- Joins a robot's upright frame to its travelling beam, one plate on each side.
- Datum: the centre of a tube, 80 wide × 100 high, that meets the plate's front face square. Ribs 8 mm thick stand on the tube's top and bottom and run 75 mm up and down the plate.
- Behind the plate is the beam's flat wall, 12 mm thick, which can be tapped.
- A frame member lies 160 mm in front of the plate, on the inner side only. It covers heights from 76 below to 84 above the datum and blocks a long socket spanner from the front.
- Load per plate: 2 kN down, 1.5 kN toward the beam, and 1.2 kN m of tilt if the frame's upper guide has play.
- The joint also earths the beam.
- One shape should serve both sides; 40 a year.

The ribs reach 125 mm above and below the tube's centre, so the plate is 260 mm high to give them a land. It is 250 mm wide, which puts the bolts 86 mm out, clear of the tube.

Five M12 bolts hold it. Three stand on the outer side, at 104 mm above, level and 104 below. The inner side has only the upper and lower ones, since a middle bolt would hide behind the frame member. Turned half round, the same plate fits the other side.

Under 1.2 kN m of tilt, the upper two bolts stand 234 mm above the lower edge and take about 2.6 kN each.

The plate is S235, 20 mm thick, so that welding tube and ribs to it pulls the face less hollow. It is laser cut, with the holes drilled after welding, when their place is final. The rear face stays unpainted to carry the earth.

The part in build123d (millimetres):

```python
"""Flange plate. The origin is on its rear face, behind the tube's centre; y points up, and z toward the frame."""

from build123d import *

CLEAR = {3: 3.4, 4: 4.5, 5: 5.5, 6: 6.6, 8: 9, 10: 11, 12: 13.5, 16: 18}
FLANGE_W, FLANGE_H, FLANGE_T = 250, 260, 20
FLANGE_BOLTS = [(x, z) for x in (-86, 86) for z in (-104, 0, 104) if x > 0 or z]  # across and up, on the right plate seen from the front; its inner side is -x, with none behind the frame member


def holes(d, points=((0, 0),)):
    """Round holes in a sketch."""
    with Locations(*points):
        Circle(d / 2, mode=Mode.SUBTRACT)


with BuildPart() as plate:
    with BuildSketch():
        RectangleRounded(FLANGE_W, FLANGE_H, 5)
        holes(CLEAR[12], FLANGE_BOLTS)
    extrude(amount=FLANGE_T)

result = plate.part
```
